- Upright pin on which a quadcopter's arm folds by 125 degrees; 800 a year.
- Datum: middle of the moving knuckle, heights along the pin.
- Moving knuckle: two bronze bushes with 5 mm bore and 10 mm flanges, whose outer faces are at ±7.
- Fixed ears: the upper from 7.2 to 13, bored 7 mm; the lower from -7 to -13, bored 5 mm.
- The arm must stay wherever it is left, with about 1.3 N m of friction and no end play as the bushes wear. Springs 1.56 mm high when fitted, giving 975 N, and an M5 nut 6.2 mm high are available for that below the lower ear.
- Load in flight: 1,440 N across the pin from the arm's lock, and 78 N upward.
- A propeller blade may pass 30 mm below the datum.
- Rain, dust, daily folding.

To remove end play, the pin has to squeeze the knuckle against one ear and leave the other free. It is therefore stepped. The upper part, 6.96 mm across, slides in the upper ear and presses on the bush's flange at height 7. The 4.96 mm shank runs on through both bushes and the lower ear to an M5 thread, from -13.5 to -22.

With 975 N and a friction of about 0.2, the two rubbing faces give 975 x 0.2 x (3.0 + 3.9 mm) = 1.3 N m.

The lock's 1,440 N is shared by two ears: 720 N on the 17.1 mm² that the relief at the shoulder leaves is 42 MPa of shear. Bending counts for more: from the middle of an ear to the middle of the 5 mm long bush beside it is 5.5 mm, and 720 N x 5.5 mm on a section modulus of 12.0 mm³ is 330 MPa, to which the springs' pull adds 50. Soft 420 stainless yields at about 350 MPa, hardened at well over 1,000. Strength and wear both call for hardening, so I use 420 stainless, turned, hardened and ground on both diameters. A relief 0.7 mm wide at the shoulder gives the grinding wheel its run-out.

Above the ear, two flats 5.5 mm apart hold the pin while the nut is set. The pin is 38.5 mm long and ends 8 mm above the blade.

CAD program (CadQuery, mm):

```python
"""Hinge pin. Disc springs under its nut draw its step onto the bushes: their 1.3 N m of friction holds the arm wherever it is left."""

import cadquery as cq

PIN_D = 5
KNUCKLE_HALF = 13
TONGUE_HALF = 6
BUSH_D = 7
BUSH_FLANGE = 1

EAR_SEAT = TONGUE_HALF + BUSH_FLANGE
PIN_R, STEP_R, PIN_TIP, PIN_TOP, PIN_FLATS = PIN_D / 2 - 0.02, BUSH_D / 2 - 0.02, -22, KNUCKLE_HALF + 3.5, 5.5
RELIEF = (0.7, 0.15)
PIN_PROFILE = [
    (0, PIN_TIP),
    (PIN_R - 0.6, PIN_TIP),
    (PIN_R, PIN_TIP + 0.6),
    (PIN_R, EAR_SEAT - RELIEF[0]),
    (PIN_R - RELIEF[1], EAR_SEAT - RELIEF[0]),
    (PIN_R - RELIEF[1], EAR_SEAT),
    (STEP_R, EAR_SEAT),
    (STEP_R, PIN_TOP - 0.3),
    (STEP_R - 0.3, PIN_TOP),
    (0, PIN_TOP),
]

pin = cq.Workplane("XZ").polyline(PIN_PROFILE).close().revolve(360, (0, 0, 0), (0, 1, 0))

flats = (
    cq.Workplane("XY")
    .workplane(offset=KNUCKLE_HALF + 0.3)
    .pushPoints([(0, side * (PIN_FLATS + BUSH_D) / 2) for side in (1, -1)])
    .rect(2 * BUSH_D, BUSH_D)
    .extrude(PIN_TOP - KNUCKLE_HALF - 0.3)
)

result = pin.cut(flats)
```
